This block limits the swing of a forearm about a vertical elbow axis. The forearm is a square tube 110 mm wide with corners rounded to 8 mm, and it must stop 30° short of the block's centre line from either side, flat against a rubber buffer 40 mm across and 30 mm long with an M8 stud 12 mm long. Contact is centred 197 mm along the forearm from the axis. The block is welded on a flat steel bar, whose edge runs beneath it between 216 and 227 mm from the axis, measured along the block's centre line, so the outer end of the foot overhangs; the forearm's underside passes 26.5 mm above the bar, and parts beneath it sweep out to 192 mm from the axis. Each blow is 8 kN, square to the buffer. The yearly need is 150, for indoor use.

Two buffers that must each meet the forearm squarely, 30° either side of a centre line, ask for a wedge. Its flanks slope at 30° to that line. It starts 195 mm from the axis, 3 mm outside the swept parts, and ends at 235 mm. Each sloping face is then 46 mm long, enough for a 40 mm buffer.

The wedge is 70 mm tall with the buffers centred 48 mm up. Their lower edges stand 28 mm above the bar, 1.5 mm above the forearm's underside. The lowest 6.5 mm of each buffer faces the tube's rounded corner; the rest, nearly nine tenths of its face, meets the flat side. About a third of the foot overhangs the bar. On the 1320 mm² that rest on it, 8 kN on a 48 mm lever gives about 65 MPa at the worst corner, under a fifth of the yield strength of S355.

The shape comes from S355 flat bar by two mitred saw cuts, with no milling. An M8 thread 14 mm deep in each flank takes the stud. The block is zinc plated after welding to its bar.

The part in build123d (millimetres):

```python
"""Buffer block. Mitred from flat bar; x runs out from the elbow's axis."""

from math import cos, radians, tan
from build123d import *

ELBOW_TRAVEL = 300
PITCH = {3: 0.5, 4: 0.7, 5: 0.8, 6: 1, 8: 1.25, 10: 1.5, 12: 1.75, 16: 2, 20: 2.5}
TAP_DRILL = {3: 2.5, 4: 3.3, 5: 4.2, 6: 5, 8: 6.8, 10: 8.5, 12: 10.2, 16: 14, 20: 17.5}
BOX_W = 110
BUFFER_L = 30
BUFFER_STUD = 12
BUFFER_REACH = 197
BUFFER_Z = 48
BUFFER_BLOCK_IN, BUFFER_BLOCK_OUT, BUFFER_BLOCK_H = 195, 235, 70
DEAD_ANGLE = 180 - ELBOW_TRAVEL / 2  # half of the sector that the forearm never enters
UP = (Align.CENTER, Align.CENTER, Align.MIN)
FLIP = Rot(180, 0, 0)
SIDES = (1, -1)


def facing(point, way, x_dir=None):
    """The place at a point whose z axis looks along way."""
    return Location(Plane(origin=point, z_dir=way, x_dir=x_dir))


def outline(*points, mode=Mode.ADD):
    """A polygon in the open sketch, whichever way round its corners are given."""
    area = sum(a[0] * b[1] - a[1] * b[0] for a, b in zip(points, points[1:] + points[:1]))
    Polygon(*(points if area > 0 else points[::-1]), align=None, mode=mode)


def rod(d, z0, z1, *places, mode=Mode.ADD):
    with Locations(*(places or [Pos()])), Locations((0, 0, min(z0, z1))):
        Cylinder(d / 2, abs(z1 - z0), align=UP, mode=mode)


def bores(d, depth, *places):
    """Holes that go in by depth from places whose z looks out of the metal."""
    rod(d, -depth, 0, *places, mode=Mode.SUBTRACT)


def drilled(d, depth, *places):
    """Blind holes that end in the drill's point."""
    bores(d, depth, *places)
    with Locations(*places), Locations(Pos(0, 0, -depth) * FLIP):
        Cone(d / 2, 0, d / 2 / tan(radians(59)), align=UP, mode=Mode.SUBTRACT)


def tapped(size, depth, *places, pitch=None):
    """Blind tapped holes, drilled three pitches deeper."""
    bores(size, depth, *places)
    drilled(size - pitch if pitch else TAP_DRILL[size], depth + 3 * (pitch or PITCH[size]), *places)


BUFFER_SEATS = [Rot(0, 0, -s * DEAD_ANGLE) * facing((BUFFER_REACH, s * (BOX_W / 2 + BUFFER_L), BUFFER_Z), (0, -s, 0)) for s in SIDES]

slant = radians(DEAD_ANGLE)
flank = [(x, x * tan(slant) - (BOX_W / 2 + BUFFER_L) / cos(slant)) for x in (BUFFER_BLOCK_IN, BUFFER_BLOCK_OUT)]
with BuildPart() as wedge:
    with BuildSketch():
        outline(*flank, *[(x, -y) for x, y in flank[::-1]])
    extrude(amount=BUFFER_BLOCK_H)
    tapped(8, BUFFER_STUD + 2, *BUFFER_SEATS)

result = wedge.part
```
